The face of a toy robot shines through a dark window that must survive falls on its front, and 100,000 of these windows are needed a year. It lies in a recess of the head, 62.3 mm wide and 57.4 mm high at its floor, with corner radii of about 18.5 mm below and 16.5 mm above, on top of a loose perforated mask 1 mm thick. The floor is 2.2 mm thick with a circuit board flat against its back; floor and mask have 4.6 mm holes 20 mm either side of the middle and 11.15 mm below the recess's centre, the board has 2.5 mm holes there, and no fastener may show from the front.

A fall on the face lands here first, so the window is smoked polycarbonate, injection moulded, with a wall of 1.5 mm.

It is a shallow shell. Its front is part of a sphere of 170 mm radius and stands 9.5 mm over the recess's floor at its highest point. The outline is 62 by 57.1 mm, which leaves 0.15 mm all round.

Two 4.4 mm spigots on the inside pass through mask and floor and end 0.15 mm short of the board. Screws from behind the board thread into them, so one pair of 2.2 mm screws clamps board, head, mask and window together and no head or hole breaks the front. The spigots also centre the mask's holes on the lamps. Their 1.9 mm bores are 8 mm deep and end about 2 mm under the front.

Polycarbonate cracks in time round a forced thread and wants a bore of about 0.85 of the screw's diameter, so 1.9 mm; the 1.7 mm that suits this screw in ABS would be only 0.77. Floor, mask and spigot may each be 0.05 mm out, 0.15 mm together, and a spigot that meets the board first leaves the window loose: hence the 0.15 mm at the spigots' ends.

Above the mask the spigots are 4.64 mm thick over a 4.6 mm hole, which gives them no foot. Alone, they would let the screws pull the front in until they meet the board, by up to 0.3 mm, and polycarbonate that is held bent cracks in time too. So each has four ribs round it that reach 2 mm past the hole and stand on the mask. They are 0.8 mm thick there and 0.9 mm at the front, 0.6 of its wall, so that they hardly mark it.

The window is see-through and the mask is pierced at the spigots, so the tip of a bright screw could glint there, 5 mm behind the front. Both screws are therefore plated black, and they go in dry, because oil can crack polycarbonate as well.

The model, in CadQuery:

```python
"""Visor, seen from the front: x from the head's middle, y the height above the ground, z forward.
The recess's floor lies at z = 25.5 and its centre at y = 357.15."""

import math
import cadquery as cq

WALL = 2.2
DRAFT = 1.0
RIB_DRAFT = 0.6
FAR = 60
SCREW_BOSS = 4.6
VISOR = [(-31, 328.6, 18.5), (31, 328.6, 18.5), (31, 385.7, 16.5), (-31, 385.7, 16.5)]
VISOR_FLOOR, VISOR_FRONT, VISOR_CURVE, VISOR_MIDDLE = 25.5, 35, 170, 357.3
FACE_SCREWS = [(-20, 346), (20, 346)]  # plated black, as their tips stand behind a see-through front, and fitted dry
VISOR_SPIGOT = 4.4
VISOR_PILOT = 1.9  # polycarbonate wants about 0.85 of the screw's diameter
SPIGOT_GAP = 0.15  # from spigot to board: what floor, mask and spigot may be out together
SPIGOT_RIB = (4.3, 0.36)  # half the length and half the thickness of the two ribs that cross at each spigot
MASK_THICK = 1.0


def tan(angle):
    return math.tan(math.radians(angle))


def pad(z, inset=0.0):
    """The visor's outline, moved inward by inset, that holds at z and narrows toward the front by the draft."""
    (x0, y0, low), (x1, y1, high) = VISOR[0], VISOR[2]
    outline = (
        cq.Sketch()
        .rect(x1 - x0 - 2 * inset, y1 - y0 - 2 * inset)
        .vertices("<Y")
        .fillet(low - inset)
        .reset()
        .vertices(">Y")
        .fillet(high - inset)
        .reset()
    )
    return (
        cq.Workplane("XY", origin=((x0 + x1) / 2, (y0 + y1) / 2, z))
        .placeSketch(outline)
        .extrude(FAR - z, taper=DRAFT)
    )


def rib(centre, u, v, z):
    """A rib from its free edge at z up into the wall."""
    grow = (FAR - z) * tan(RIB_DRAFT)
    return (
        cq.Workplane("XY", origin=(*centre, z))
        .rect(2 * u, 2 * v)
        .workplane(offset=FAR - z)
        .rect(2 * (u + grow), 2 * (v + grow))
        .loft(ruled=True)
    )


def turned(profile, centre):
    """A profile (radius, z) revolved about an upright axis."""
    return cq.Workplane("XZ", origin=(*centre, 0)).polyline(profile).close().revolve(360, (0, 0), (0, 1))


def post(centre, d, z0, z1, draft=RIB_DRAFT):
    """A round of diameter d at z0 that narrows toward z1 (widens, if the draft is negative)."""
    return turned([(0, z0), (d / 2, z0), (d / 2 - abs(z1 - z0) * tan(draft), z1), (0, z1)], centre)


def hole(centre, d, z0, z1, lead):
    """A plain bore, with a lead-in chamfer at z0."""
    return turned([(0, z0), (d / 2 + lead, z0), (d / 2, z0 + lead), (d / 2, z1), (0, z1)], centre)


def pillar(centre, d, z):
    """A boss from its free end at z up into the wall."""
    return post(centre, d, z, FAR, -RIB_DRAFT)


def visor_dome(wall=0.0):
    return cq.Workplane("XY", origin=(0, VISOR_MIDDLE, VISOR_FRONT - VISOR_CURVE)).sphere(VISOR_CURVE - wall)


def make_visor():
    seat, end = VISOR_FLOOR + MASK_THICK, VISOR_FLOOR - WALL + SPIGOT_GAP
    room = pad(seat - 1, 1.5).intersect(visor_dome(1.5))
    for p in FACE_SCREWS:
        room = room.cut(pillar(p, SCREW_BOSS, seat - 2))
        for u, v in (SPIGOT_RIB, SPIGOT_RIB[::-1]):
            room = room.cut(rib(p, u, v, seat - 2))  # they stand on the mask
    part = pad(seat).intersect(visor_dome()).cut(room)
    for p in FACE_SCREWS:
        part = part.union(post(p, VISOR_SPIGOT, seat, end))
        part = part.cut(hole(p, VISOR_PILOT, end, end + 8, 0.2))
    return part


result = make_visor()
```
